A toy's air pump feeds three valves, so its supply line has to branch twice. We need one fitting that joins three hose ends: two in line and the third square to them, all axes meeting in one point.

The hose is soft, 4 mm outside and 2 mm inside, and customers push it on and pull it off with their fingers. Pressure reaches 4.1 bar at most and the flow is tiny, about 0.1 litres of free air a minute. Nothing holds the fitting; it hangs in its hoses inside the machine, so keep it light and without sharp edges. A leak here starves every cylinder. The yearly quantity is 100,000.

A soft 2 mm hose seals by stretching, so each stub is a plain 3.0 mm cylinder, half as big again as the hose's bore. At 4.1 bar the air pushes a hose off with 0.41 MPa × 7.1 mm² = 2.9 N. Friction along the stub's 4.5 mm of full cylinder has to hold that, and a pull test should confirm it. There are no barbs, so fingers can still remove the hose. The last 1.5 mm of each stub tapers to 1.8 mm, which enters the hose's 2 mm bore and starts the hose. A tip of 2.6 mm would be 0.6 mm too big to enter.

The stubs meet in a 4.6 mm ball, which stops the hose and rounds the middle. The whole fitting is 16 mm long.

The straight passage is 1.2 mm wide and the branch 1.0 mm, ample for so little air. That leaves walls of 0.9 and 1.0 mm, and 0.3 and 0.4 mm at the tips. It is injection moulded in acetal, which is stiff enough for thin stubs not to collapse under the stretched hose. Three core pins form the passages. The branch's is narrower than the two straight ones, so that its end seats wholly on their flank and needs no feather edge.

The part in FreeCAD (millimetres):

```python
"""Tee."""

import FreeCAD as App
import Part
from FreeCAD import Vector

M = 8.0                         # the cylinders that cut the passages are two and three of these long
STUB, STUB_BORE, STUB_LONG = 3.0, 1.2, 6.0   # takes the kit's 4 x 2 hose
TIP, TIP_LONG = 1.8, 1.5        # the taper's end enters the hose's 2 mm bore
BRANCH_BORE = 1.0               # narrower, so that its core pin seats wholly on the straight ones
ALONG_X = Vector(1, 0, 0)
ALONG_Y = Vector(0, 1, 0)


def stub(start, along, d=STUB):
    """A hose stub along a direction, tapered at its tip."""
    end = start + STUB_LONG
    body = Part.makeCylinder(d / 2, end - TIP_LONG - (start - 1.5), along * (start - 1.5), along)
    taper = Part.makeCone(d / 2, TIP / 2, TIP_LONG, along * (end - TIP_LONG), along)
    return body.fuse(taper)


tee = Part.makeSphere(2.3)
tee = tee.multiFuse([stub(2.0, along) for along in (ALONG_X, -ALONG_X, ALONG_Y)]).removeSplitter()
tee = tee.cut(Part.makeCylinder(STUB_BORE / 2, 3 * M, ALONG_X * (-1.5 * M), ALONG_X))
tee = tee.cut(Part.makeCylinder(BRANCH_BORE / 2, 2 * M, Vector(0, 0, 0), ALONG_Y))

result = tee.removeSplitter()
Part.show(result)
```
